Insulating sleeves with a thermal fuse or mains leads inside have to be held down on the backs of hot baking plates.
- Each sleeve is 6.2 mm across and lies on a flat cast seat, 14 mm long under the fuse and 2.5 mm long under the leads.
- Beside it stands a boss 6.8 mm across, tapped M3. The boss's axis is 7.5 mm from the sleeve's.
- The boss's face is 5.6 mm above the bottom of the sleeve, so a flat part on the boss squeezes the sleeve by 0.6 mm.
- The sleeve must not slip out sideways, and no edge may cut it.
- The fuse relies on this pressure for its heat contact, for the appliance's whole life.
- About 200 °C, dry.
- Four per appliance: 240,000 a year.

One screw and one bent strip do the job. The strip lies flat on the boss, reaches over the sleeve and turns down on its far side, 0.1 mm beyond it. The lip goes 4.5 mm down, past the sleeve's middle, so the sleeve cannot roll out under it.

The inside bend has a 3 mm radius, close to the sleeve's own 3.1 mm, so the strip wraps it instead of biting. A width of 10 mm spreads the pressure along the fuse's sleeve; the leads' sleeves are borne over the 2.5 mm of their seats only. The screw hole is 3.4 mm.

The material is 301 stainless spring strip, 0.5 mm thick, which stays springy in this heat where a plastic clip would creep. At 240,000 a year it pays to stamp it in a progressive tool: pierce, cut, coin and bend, with the hole on the flat, clear of the bend.

The strip's two long edges cross the squeezed sleeve, and square ones could cut it. So on the sleeve's side they are coined round to 0.2 mm, all along the flat, the bend and the lip. The burr lies on the outer face, away from the sleeve.

The model, in FreeCAD:

```python
"""Clip."""

import math

import FreeCAD as App
import Part
from FreeCAD import Vector

CLEAR = 3.4
BOSS_D = 6.8
SLEEVE_D = 6.2
CLIP_TAIL = 5
EDGE_R = 0.2  # coined on the long edges toward the sleeve; the burr lies on the outer face
CLIP = {"d": SLEEVE_D, "t": 0.5, "w": 10, "bend": 3}  # for the sleeves of fuse and leads


def reach(d):
    """From a clip's screw to the middle of what it holds."""
    return BOSS_D / 2 + 1 + d / 2


def clip_outline(d, bend):
    """How far a clip's lip stands from its screw, and how far down it goes."""
    return reach(d) + d / 2 + 0.1, bend + 1.5


def make_clip(d, t, w, bend):
    span, lip = clip_outline(d, bend)
    y = -w / 2
    inner = bend * math.sqrt(0.5)
    outer = (bend + t) * math.sqrt(0.5)

    p1 = Vector(-CLIP_TAIL, y, 0)
    p2 = Vector(span - bend, y, 0)
    p3 = Vector(span, y, -bend)
    p4 = Vector(span, y, -lip)
    p5 = Vector(span + t, y, -lip)
    p6 = Vector(span + t, y, -bend)
    p7 = Vector(span - bend, y, t)
    p8 = Vector(-CLIP_TAIL, y, t)
    inner_mid = Vector(span - bend + inner, y, -bend + inner)
    outer_mid = Vector(span - bend + outer, y, -bend + outer)

    outline = Part.Wire([
        Part.LineSegment(p1, p2).toShape(),
        Part.Arc(p2, inner_mid, p3).toShape(),
        Part.LineSegment(p3, p4).toShape(),
        Part.LineSegment(p4, p5).toShape(),
        Part.LineSegment(p5, p6).toShape(),
        Part.Arc(p6, outer_mid, p7).toShape(),
        Part.LineSegment(p7, p8).toShape(),
        Part.LineSegment(p8, p1).toShape(),
    ])
    clip = Part.Face(outline).extrude(Vector(0, w, 0))
    clip = clip.cut(Part.makeCylinder(CLEAR / 2, t + 2, Vector(0, 0, -1)))

    long_edges = [
        e for e in clip.Edges
        if abs(e.CenterOfMass.z) < 1e-5 and abs(abs(e.CenterOfMass.y) - w / 2) < 1e-5
    ]
    return clip.makeFillet(EDGE_R, long_edges)  # the round runs on along bend and lip


result = make_clip(**CLIP)
Part.show(result)
```
